Design the floor plate in the nose of a driverless stacker. x runs from the truck's middle, y back from its nose.

- Skirt, welded round it: inner face flat at y = 10 to x = ±77, then radius 440 through 27°, 12 straight, and radius 170 into the sides at x = ±380. Bulkhead at y = 332.
- Four posts at (±150, 85) and (±150, 290), with spigots 25 x 15 and 40 mm shoulders: 2 kN up each.
- The drive unit drops in from above at (0, 195) and stays within radius 126.
- Two castors below at (±250, 225): plates 6 thick, M10 holes at ±40, ±30. Above them lie 6 mm of shims, removed one by one. 1.9 kN each, 5.9 if one bottoms.
- 14 mm hoses at (±360, 291), 4 mm leads at (±366, 272), a 4 and a 5 mm lead at x = 102 and 108 along the bulkhead.
- A switch bracket stands on top at (149, 195).

150 a year.

The plate has to carry posts and castors while letting a turning drive unit, two hoses and four leads through. All of that is an outline with holes, so it is laser-cut from flat S235, which welds readily to skirt and bulkhead. Only the castors' eight M10 holes are left out of the cutting file: their 8.5 mm cores are too narrow to cut cleanly through 25 mm, so they are drilled and tapped. The model draws them at the thread's full 10 mm.

The castors set the thickness. Their M10 x 30 screws pass 6 mm of plate and 6 of shims and hold in 18 mm of thread. With all shims out they reach 24 mm, so 25 mm plate keeps their tips from standing out on top.

The round opening of 272 leaves 10 mm around the drive unit. A slot 236 wide runs from it back to the bulkhead and lets the two inner leads drop. The rear corners are notched from x = 346 and y = 262, 7 mm clear of the hoses. Holes of 25.5 take the posts' spigots, so the posts stand located for welding.

The model, in CadQuery:

```python
"""Deck."""

from math import cos, radians, sin
import cadquery as cq

HALF, SKIN = 390, 10  # half the body's width, and its wall
NOSE_R, NOSE_TURN, LAND, CORNER_R = 450, 27, 12, 180  # the skirt's two rolled curves and the land between them
NOSE_FLAT = HALF - NOSE_R * sin(radians(NOSE_TURN)) - LAND * cos(radians(NOSE_TURN)) - CORNER_R * (1 - sin(radians(NOSE_TURN)))
BULK_Y = 332
BULK_T = 12
BAY_Y = BULK_Y + BULK_T
DECK_T = 25
DECK_NOTCH = (346, 262)  # the hoses and the bumper switches' leads pass here
STEER_Y = 195
CASTOR_X = 250
CASTOR_Y = 225
CASTOR_HOLES = [(x, y) for x in (-40, 40) for y in (-30, 30)]
POSTS = [(x, y) for x in (-150, 150) for y in (85, 290)]
SIDES = (-1, 1)


def plan(inset, end):
    """The right half of the body's plan, from the nose back to y = end."""
    c, s = cos(radians(NOSE_TURN)), sin(radians(NOSE_TURN))
    nose = (NOSE_FLAT + (NOSE_R - inset) * s, NOSE_R - (NOSE_R - inset) * c)
    land = (nose[0] + LAND * c, nose[1] + LAND * s)
    corner = (HALF - inset, land[1] + (CORNER_R - inset) * c)
    return (
        cq.Workplane("XY")
        .moveTo(0, inset)
        .lineTo(NOSE_FLAT, inset)
        .tangentArcPoint(nose, relative=False)
        .lineTo(*land)
        .tangentArcPoint(corner, relative=False)
        .lineTo(HALF - inset, end)
        .lineTo(0, end)
        .close()
    )


notch = (
    cq.Workplane("XY")
    .box(HALF + 10 - DECK_NOTCH[0], BAY_Y + 10 - DECK_NOTCH[1], DECK_T, centered=False)
    .edges("|Z")
    .fillet(10)
    .translate((*DECK_NOTCH, 0))
)
steer = (
    cq.Workplane("XY")
    .center(0, STEER_Y)
    .circle(272 / 2)
    .extrude(DECK_T)
    .union(cq.Workplane("XY").box(236, BULK_Y - STEER_Y, DECK_T, centered=(True, False, False)).translate((0, STEER_Y, 0)))
)
posts = cq.Workplane("XY").pushPoints(POSTS).circle(25.5 / 2).extrude(DECK_T)
castors = (
    cq.Workplane("XY")
    .pushPoints([(side * CASTOR_X + x, CASTOR_Y + y) for side in SIDES for x, y in CASTOR_HOLES])
    .circle(10 / 2)
    .extrude(DECK_T)
)

result = (
    plan(SKIN, BULK_Y)
    .extrude(DECK_T)
    .mirror("YZ", union=True)
    .cut(steer)
    .cut(notch)
    .cut(notch.mirror("YZ"))
    .cut(posts)
    .cut(castors)
)
```
